Cool the motor controller of a model crawler, which works in nearly still air under a body shell.

- Heat: allow 2 W. The controller shuts down at 100 degrees C; the air may reach 40.
- Controller case: open at the top, 44 x 38 mm outside; the opening is 41 x 35 mm. The datum is the middle of its rim. The sink is glued to the rim; resin is then poured in at both ends and fills the case up to the rim, round the pad and the leads.
- A soft thermal pad, 26 mm along the case and about 32 mm across, lies level with the rim and brings up the heat.
- Leads 3 mm thick rise 16.5 mm from the middle, toward both ends of the case.
- A capacitor, 8 mm in diameter and 17.6 mm long, will be glued on top, lying down.
- Splashes and mud.
- 4,000 a year.

Still air carries little heat, so surface matters most, and the air may come from any side under the shell. Pins suit that better than long fins. The comb section is extruded in 6063-T6, sawn to length, and slotted across.

The length is 27 mm, which covers the pad and stays 1.5 mm clear of the leads. The width is 38 mm, so the sink bridges the 35 mm opening and rests on both rims.

On a 2 mm base stand 6 x 8 = 48 pins, 10 mm tall and mostly 2.4 mm square, with 2.5 mm gaps. They have about 48 x 9.6 x 10 = 4,600 mm2 of sides, and the base adds 1,000. At 10 W/m2K, 2 W would warm the sink by about 35 degrees, so to about 75. Close pins do less well in still air, so this is to be tested. The pins all end at 12 mm and give the capacitor a level seat.

The model, in FreeCAD:

```python
"""Heat sink."""

import FreeCAD as App
import Part
from FreeCAD import Vector

ESC_W = 38
SINK_L, SINK_PINS, SINK_PITCH, SINK_PIN, SINK_H = 27, (6, 8), 4.9, 2.4, 12


def sink_slots(count):
    return [(k - (count - 2) / 2) * SINK_PITCH for k in range(count - 1)]


def sink_comb():
    """The extruded section of the heat sink: y, z."""
    gap = (SINK_PITCH - SINK_PIN) / 2
    slots = [p for y in sink_slots(SINK_PINS[1]) for p in ((y - gap, SINK_H), (y - gap, 2), (y + gap, 2), (y + gap, SINK_H))]
    return [(ESC_W / 2, SINK_H), (ESC_W / 2, 0), (-ESC_W / 2, 0), (-ESC_W / 2, SINK_H), *slots]


gap = (SINK_PITCH - SINK_PIN) / 2
points = [Vector(-SINK_L / 2, y, z) for y, z in sink_comb()]
sink = Part.Face(Part.makePolygon(points + points[:1])).extrude(Vector(SINK_L, 0, 0))
for x in sink_slots(SINK_PINS[0]):
    sink = sink.cut(Part.makeBox(2 * gap, 2 * ESC_W, SINK_H, Vector(x - gap, -ESC_W, 2)))

result = sink.removeSplitter()
Part.show(result)
```
